- Job: shield a robot's elbow motor from knocks and hot spatter from above and from behind. The front stays open for the motor's plugs and the underside for air.
- Datum: the motor's axis on the housing's flat face; x to the rear, y up.
- The motor is 80 mm square, its corners 52 mm from the axis, and stands 64 mm out of the face through a 118 mm opening. It must come out with the guard in place.
- M5 threads, 8 mm deep, lie at (63.8, 17.1), (33, 57.2) and (−17.1, 63.8) mm.
- Load: 100 N spread along an outer edge.
- The guard swings with the arm, and people reach past it.
- Needed: 200 a year.

Two sides need cover, so two walls folded up from one flat blank are enough. I laser cut it from 1.9 mm S235, fold it at a 2 mm inside radius, tumble it for the hands and powder coat it.

The walls stand 98 mm behind and 95 mm above the axis. They are 70 mm high, 6 mm more than the motor. At the corner they stay separate, with 2 mm of relief, so each folds freely and no weld is needed.

The rear wall and the base along it run to 40 mm below the axis, as far as the motor does. A wall that ended 5 mm below the axis would leave 35 mm of the motor's back bare to knocks and spatter. The walls' four free corners are rounded to 8 mm in the blank: tumbling takes the burrs off a square corner but leaves its point, which can cut a hand as the arm swings.

A 116 mm cut-out in the base clears the motor's corners by 6 mm, so the motor passes. Three 5.5 mm holes match the threads.

Pushed along its edge, the shorter wall sees 100 × 68 / (129 × 1.9²/6) = 88 MPa at the bend, under 40% of yield.

CAD program (CadQuery, mm):

```python
"""Motor guard."""

import math
import cadquery as cq

CLEAR = {2.5: 2.9, 3: 3.4, 4: 4.5, 5: 5.5, 6: 6.6, 8: 9, 10: 11, 12: 13.5, 16: 18}


def sin(degrees):
    return math.sin(math.radians(degrees))


def cos(degrees):
    return math.cos(math.radians(degrees))


def polar(r, *angles):
    return [(r * cos(a), r * sin(a)) for a in angles]


GUARD_SCREWS = polar(66, 75, 120, 165)
SHEET_T = 1.9
GUARD_PLAN, GUARD_HIGH, GUARD_BEND, GUARD_OPENING, GUARD_RELIEF, GUARD_CORNER = (-40, 98, -40, 95), 70, 2, 116, 2, 8

x0, x1, y0, y1 = GUARD_PLAN
outside = GUARD_BEND + SHEET_T


def flange(on, length):
    """A wall with its bend, outer face on the origin of the workplane."""
    return (
        on.moveTo(-outside - 1, 0)
        .lineTo(-outside, 0)
        .tangentArcPoint((0, outside), relative=False)
        .lineTo(0, GUARD_HIGH)
        .lineTo(-SHEET_T, GUARD_HIGH)
        .lineTo(-SHEET_T, outside)
        .tangentArcPoint((-outside, SHEET_T), relative=False)
        .lineTo(-outside - 1, SHEET_T)
        .close()
        .extrude(length)
    )


guard = (
    cq.Workplane("XY", origin=(x0, y0, 0))
    .box(x1 - outside - x0, y1 - outside - y0, SHEET_T, centered=False)
    .union(flange(cq.Workplane("YZ", origin=(x0, y1, 0)), x1 - outside - GUARD_RELIEF - x0))
    .union(flange(cq.Workplane("XZ", origin=(x1, y1 - outside - GUARD_RELIEF, 0)), y1 - outside - GUARD_RELIEF - y0))
)
# the walls' free corners, which a hand can meet
guard = guard.edges(">Z").filter(lambda e: e.Length() < 2 * SHEET_T).fillet(GUARD_CORNER)

opening = cq.Workplane("XY").circle(GUARD_OPENING / 2).extrude(SHEET_T)
holes = cq.Workplane("XY").pushPoints([(-x, z) for x, z in GUARD_SCREWS]).circle(CLEAR[5] / 2).extrude(SHEET_T)

result = guard.cut(opening).cut(holes)
```
